Between the nut and the fixed hook of pruning shears goes a part that gives the nut a hard seat and the thumb latch something to catch. From the pivot axis on the hook's outer face, x toward the handles, an M6 bolt passes through at the origin, the nut above it is 21.6 mm across, and a locking screw with a 5.46 mm shank passes 20 mm out at 41°. The latch turns about (18, -6.7). Its beak, 0.5 to 2 mm above the hook, ends in an arc of 11.1 mm radius about that point, from 189° to 199.5° when locked, and leaves toward larger angles. The return spring pushes the beak with about 115 N, and this must never force the latch open. Used outdoors; 50,000 a year.

A flat stamping can do both jobs. I take 2 mm C45 strip, pierced and blanked in a progressive die, hardened and blackened. At 2 mm the edge covers the full height of the latch's beak.

The notch decides the shape. Its bearing edge is an arc of 11.1 mm radius about the latch's own axis, so the 115 N points straight at that axis and has no lever to turn the latch. The arc runs on to 202°. The beak's far end stands at 189°, so the thumb must swing it 13° before it is free.

Around most of the bolt the rim is at least 11.5 mm in radius, which supports the nut out to its teeth. A lobe reaches out to the locking screw. With the bolt's 6.1 mm hole and the screw's 5.6 mm hole the plate is held at two points and cannot turn under the latch's push. The lobe leaves 2.4 mm of metal round its hole, more than the strip's thickness, as the die needs.

The part in FreeCAD (millimetres):

```python
"""Backing plate."""

import math

import FreeCAD as App
import Part
from FreeCAD import Vector


def polar(radius, angle, centre=Vector(0, 0, 0)):
    return centre + Vector(radius * math.cos(math.radians(angle)), radius * math.sin(math.radians(angle)), 0)


tang_angle = 41
segment_reach = 20
segment_at = polar(segment_reach, tang_angle)
plate_t, plate_r, plate_lobe_r, plate_holes = 2, 11.5, 5.2, (6.1, 5.6)
plate_sides, plate_swell = (-34, 112), 187  # where its straight sides leave the lobe, and where the rim swells toward the notch
latch_at = Vector(18, -6.7, 0)
beak_r = 11.1
notch_angles = (190.5, 202)

root, tooth = (polar(beak_r, angle, latch_at) for angle in notch_angles)

lobe_start = polar(plate_lobe_r, plate_sides[0], segment_at)
lobe_end = polar(plate_lobe_r, plate_sides[1], segment_at)
rim_start = polar(plate_r, plate_sides[1])
rim_end = polar(plate_r, plate_swell)

# the swell leaves the rim tangentially, so its centre lies on the radius through rim_end
swell_shift = (tooth.dot(tooth) - plate_r**2) / (2 * (tooth.dot(polar(1, plate_swell)) - plate_r))
swell_at = polar(swell_shift, plate_swell)
swell_r = plate_r - swell_shift

outline = [
    Part.Arc(lobe_start, polar(plate_lobe_r, sum(plate_sides) / 2, segment_at), lobe_end),
    Part.LineSegment(lobe_end, rim_start),
    Part.Arc(rim_start, polar(plate_r, (plate_sides[1] + plate_swell) / 2), rim_end),
    Part.Arc(rim_end, polar(swell_r, 270, swell_at), tooth),
    Part.Arc(tooth, polar(beak_r, sum(notch_angles) / 2, latch_at), root),
    Part.LineSegment(root, lobe_start),
]
plate = Part.Face(Part.Wire([curve.toShape() for curve in outline])).extrude(Vector(0, 0, plate_t))

for near in (root, tooth):
    middle = near + Vector(0, 0, plate_t / 2)
    corner = min(plate.Edges, key=lambda edge: edge.CenterOfMass.distanceToPoint(middle))
    plate = plate.makeFillet(0.5, [corner])

for diameter, at in zip(plate_holes, (Vector(0, 0, 0), segment_at)):
    plate = plate.cut(Part.makeCylinder(diameter / 2, plate_t, at))

result = plate
Part.show(result)
```
